- Fences the outer teeth of a turntable bearing, so that neither hands nor cables get in.
- Datum: bearing axis, on the top face of the plate under it.
- The teeth reach radius 219, between 6 and 31 above the plate, and turn.
- A deck turns 44 above the plate and must not rub.
- At 90° a pinion drives the teeth. Its own hood, 84 wide, has straight sides that the guard must meet.
- The guard is fixed to the plate by four feet on its outside, at 36°, 144°, 216° and 324°. Keep the guard itself within radius 250.
- As the plate goes down, the guard sinks through an opening in the covers. The opening's straight sides lie 230 from the axis, at 0° and 180°, and the guard must not touch them.
- Greasy inside, with no load. One per robot, 200 a year.

A closed drawn ring would need a tool that 200 pieces a year cannot pay for. A laser-cut strip of 1.52 mm DC01, rolled to an arc, does the same job.

Its inner radius is 222.5, which leaves 3.5 mm to the tooth tips for rolling errors. It reaches from 0.3 above the plate to 41, so 3 mm remain under the turning deck. Its outside, at radius 224, passes the sides of the covers' opening with 6 mm to spare. The small gap below lets the feet, not the long cut edge, decide how the guard stands.

The arc stops 10.9° on each side of the pinion, where it meets the hood's 84 mm width. The strip has no holes. Feet and hood are welded to it, and the whole guard is then painted.

The part in FreeCAD (millimetres):

```python
"""Ring guard. Covers the slewing ring's teeth from the lift plate up to 3 under the deck."""

import math
import FreeCAD as App
import Part
from FreeCAD import Vector

COVER = 1.52
SEAM = 0.3  # gap between neighbouring sheets
FENCE = (84, 41)
RING_GUARD_R = 222.5


def turned(points):
    """The half section (radius, z) of a round piece, ready to revolve about z."""
    corners = [Vector(r, 0, z) for r, z in points]
    return Part.Face(Part.makePolygon(corners + corners[:1]))


RING_GUARD_GAP = math.degrees(math.asin(FENCE[0] / 2 / RING_GUARD_R))  # to each side of the pinion

section = turned([(RING_GUARD_R, SEAM), (RING_GUARD_R, FENCE[1]), (RING_GUARD_R + COVER, FENCE[1]), (RING_GUARD_R + COVER, SEAM)])
section.rotate(Vector(0, 0, 0), Vector(0, 0, 1), 90 + RING_GUARD_GAP)
guard = section.revolve(Vector(0, 0, 0), Vector(0, 0, 1), 360 - 2 * RING_GUARD_GAP)

result = guard
Part.show(result)
```
